A safety scanner sits in a sheet-metal pod on a driverless truck, and the pod's 3 mm wall is cut away in front of it. This part closes the bottom of that opening and joins the wall's cut ends. Seen from above, with the scanner's axis as origin, the wall's outer face runs from (301, −33) to (29, 62), then to (−59, 62), and ends at (−59, −68) mm. The wall's lower edge is 75 mm above the floor, and the scanner's window begins at 95 mm. It carries no load beyond knocks.

The scanner must see over this strip, so its top stays at 92 mm, 3 mm under the window. Its bottom is level with the wall's at 75 mm, which leaves a height of 17 mm.

In plan it follows the wall's outer face with three legs of 288, 88 and 130 mm, and bends of 19° and 90° between them. I make it from the same 3 mm DC01 sheet, so its ends meet the wall flush and can be welded edge to edge. The inner bend radius equals the sheet's thickness. It is a laser-cut strip with two bends and no holes.

CAD program (build123d, mm):

```python
"""Pod sill, drawn in its place on the truck: the scanner's axis stands at x = -194, y = 728, and z = 0 is the floor."""

from build123d import *

X, Y, Z = Vector(1, 0, 0), Vector(0, 1, 0), Vector(0, 0, 1)
SHEET = 3.04
CHEEK_Y = 680
GUARD_X = -250
POD_Y = 790
POD_LOW = 75
POD_SILL = 92
POD_PATH = [(190, CHEEK_Y + SHEET), (140, CHEEK_Y + SHEET), (-165, POD_Y), (GUARD_X - SHEET, POD_Y), (GUARD_X - SHEET, 590)]
POD_WAY = (Vector(POD_PATH[2]) - Vector(POD_PATH[1])).normalized()


def outline(*points):
    """A face through the points; a third number rounds that corner."""
    with BuildSketch() as sketch:
        Polygon(*[p[:2] for p in points], align=None)
        for u, v, radius in (p for p in points if len(p) == 3):
            fillet(sketch.vertices().sort_by_distance((u, v, 0))[0], radius)
    return sketch.sketch


def folded(points, t, radius=None):
    """The section of a sheet, t thick, that lies on the left of the line through the points."""
    radius, line = radius or t, [Vector(p) for p in points]
    ways = [(b - a).normalized() for a, b in zip(line, line[1:])]
    right, left = [], []
    for point, before, after in zip(line, ways[:1] + ways, ways + ways[-1:]):
        moved = point + Z.cross(before + after) * t / (1 + before.dot(after))
        turn = before.cross(after).Z
        radii = [(), ()] if abs(turn) < 1e-9 else [(radius + t,), (radius,)][::1 if turn > 0 else -1]
        right.append((point.X, point.Y, *radii[0]))
        left.append((moved.X, moved.Y, *radii[1]))
    return outline(*right, *left[::-1])


def slab(axis, start, end, section, mode=Mode.ADD, frame=Location()):
    """Extrudes a section, drawn in the other two axes, from start to end along x, y or z."""
    plane = {"x": Plane.YZ.offset(start), "y": Plane.XZ.offset(-start), "z": Plane.XY.offset(start)}[axis]
    way = (frame * Pos({"x": X, "y": Y, "z": Z}[axis] * (end - start))).position - frame.position
    extrude(frame * plane.location * section, amount=way.length, dir=way.normalized(), mode=mode)


def scanner_view():
    """The part of the pod's plan that its scanner looks through."""
    ends = [Vector(POD_PATH[1]) + POD_WAY * 35 + Z.cross(POD_WAY) * a for a in (-20, 20)]
    return outline(*[(p.X, p.Y) for p in ends], (-100, 660), (-300, 660), (-300, 850), (100, 850))


with BuildPart() as sill:
    slab("z", POD_LOW, POD_SILL, folded(POD_PATH, SHEET))
    slab("z", POD_LOW, POD_SILL, scanner_view(), Mode.INTERSECT)

result = sill.part
```
